The two front feet of a 60 kg drone land on painted steel decks, often wet. Each needs a replaceable tread.

- The foot above has a flat, level, streamlined sole, 60 mm long and 20 mm across at its widest.
- Nothing may stand out past the sole into the airflow.
- The tread may raise the aircraft by 8 mm at most.
- Load on each foot: 235 N at rest and 700 N in a hard landing.
- It must grip, spare the paint, and stand sun, salt water and ozone for years.
- A deck crew must be able to renew it.
- 60 a year.

Grip and weather decide the material: EPDM rubber keeps its grip in sun, ozone and salt water.

The pad has the same outline as the sole, 60 × 20 mm, so nothing catches the air. That gives about 980 mm² of contact: 0.24 MPa at rest and 0.71 in a hard landing, which solid rubber carries without squeezing out.

It is 5 mm thick, within the 8 mm allowed, with some depth to wear. It is a plain flat piece, laser-cut from sheet, so it needs no mould. It is bonded on; a worn pad is cut off and a new one glued in its place.

CAD program (OpenSCAD, mm):

```openscad
// Leg pad.

$fn = 96;

PAD = 5;
STRUT = [60, 20];
eps = 0.01;

// The centre of the circle through three points.
function arc_centre(a, b, c) =
    let (
        u = 2 * (b - a),
        v = 2 * (c - b),
        p = b * b - a * a,
        q = c * c - b * b,
        det = u.x * v.y - u.y * v.x
    )
    [(p * v.y - q * u.y) / det, (u.x * q - v.x * p) / det];

module plate(thickness) {
    linear_extrude(height = thickness, center = true) children();
}

module round_corners(r) {
    offset(r = r) offset(delta = -r) children();
}

// Two flank arcs, cut off square at the nose and the tail.
module flanks(chord, thickness, nose, tail) {
    middle = [thickness / 2, -chord / 8];
    centre = arc_centre([1.15 * nose, -chord / 2], middle, [tail, chord / 2]);
    radius = norm(middle - centre);

    intersection() {
        translate(centre) circle(radius, $fn = 720);
        mirror([1, 0]) translate(centre) circle(radius, $fn = 720);
        square([2 * thickness, chord], center = true);
    }
}

// The section of a leg strut, long in y: a round nose, two flank arcs and a round tail.
module streamline(chord, thickness) {
    nose = 0.3 * thickness;
    tail = 0.17 * thickness;
    split = -chord / 8;

    // The section is convex, so the hull joins its two ends.
    hull() {
        intersection() {
            round_corners(1.3 * nose) flanks(chord, thickness, nose, tail);
            translate([-thickness, -chord / 2 - eps])
                square([2 * thickness, split + chord / 2 + eps]);
        }
        intersection() {
            round_corners(1.2 * tail) flanks(chord, thickness, nose, tail);
            translate([-thickness, split])
                square([2 * thickness, chord / 2 - split + eps]);
        }
    }
}

plate(PAD) streamline(STRUT[0], STRUT[1]);
```
